An upright shaft in a toy carries motion from inside the gearbox to a gear above its lid. Heights in mm from the shaft's foot:

| Neighbour | From | To | Bore |
|---|---|---|---|
| Socket in the base, bearing | 0 | 5.7 | 2.1 |
| Driven gear, pressed on | 5.9 | 9.9 | 1.98 |
| Lid, bearing | 10.2 | 23.7 | 2.6 |
| Upper gear, pressed on | 23.9 | 28.2 | 1.98 |

The driven gear goes on before the shaft is lowered into the base. The upper one is pressed on after the lid is closed, while an anvil supports the foot through the floor. Both must end at their heights without a gauge.

It turns at 70 rpm in grease. From one gear to the other it carries up to 165 mN m, when the gears above jam and the motor stalls. We build 100,000 toys a year, with one such shaft in each.

The bores already suggest the form: 2 mm at both ends and 2.5 mm between, over a length of 28.2 mm. The thick part runs from 9.9 to 23.9 mm, so each of its ends is a stop. One gear is pressed up to it from below, the other down to it from above, and both heights come right without a gauge.

I form it cold from 2.5 mm steel wire by squeezing down both ends. No metal is cut away. A short cone at each step fits the gears' lead-ins.

Torsion in the thin part is 165 / 1.57 mm³ = 105 MPa. Cold-drawn low-carbon steel yields in shear at about 175 MPa, so the shaft holds. The plastic hubs need the help: the wire is knurled under both gears and left smooth in the socket and the lid. The foot is chamfered to find its socket, and its flat end rests on the anvil.

CAD program (CadQuery, mm):

```python
"""Branch shaft, drawn where it stands in the toy: its foot is at z = 22.3.

The knurls under the gears stand 0.06 mm proud, but are drawn plain.
"""

import cadquery as cq

SHAFT_D, BODY_D = 2, 2.5  # the steps of the shafts
CHAMFER = 0.3
GEAR_L = 4
SHAFT_FOOT = 22.3
LOW_TIER = 24.2
FLAT_Z = 46.2
HIGH_TIER = LOW_TIER + GEAR_L
FLAT_L = 4.3

body_foot = HIGH_TIER + GEAR_L
end = FLAT_Z + FLAT_L

# The corners (radius, level) of a stepped shaft: chamfered ends, and a short cone at the foot of each step.
corners = [
    (0, SHAFT_FOOT),
    (SHAFT_D / 2 - CHAMFER, SHAFT_FOOT),
    (SHAFT_D / 2, SHAFT_FOOT + CHAMFER),
    (SHAFT_D / 2, body_foot - CHAMFER),
    (BODY_D / 2, body_foot),
    (BODY_D / 2, FLAT_Z),
    (SHAFT_D / 2, FLAT_Z + CHAMFER),
    (SHAFT_D / 2, end - CHAMFER),
    (SHAFT_D / 2 - CHAMFER, end),
    (0, end),
]

result = cq.Workplane("XZ").polyline(corners).close().revolve(360, (0, 0, 0), (0, 1, 0))
```
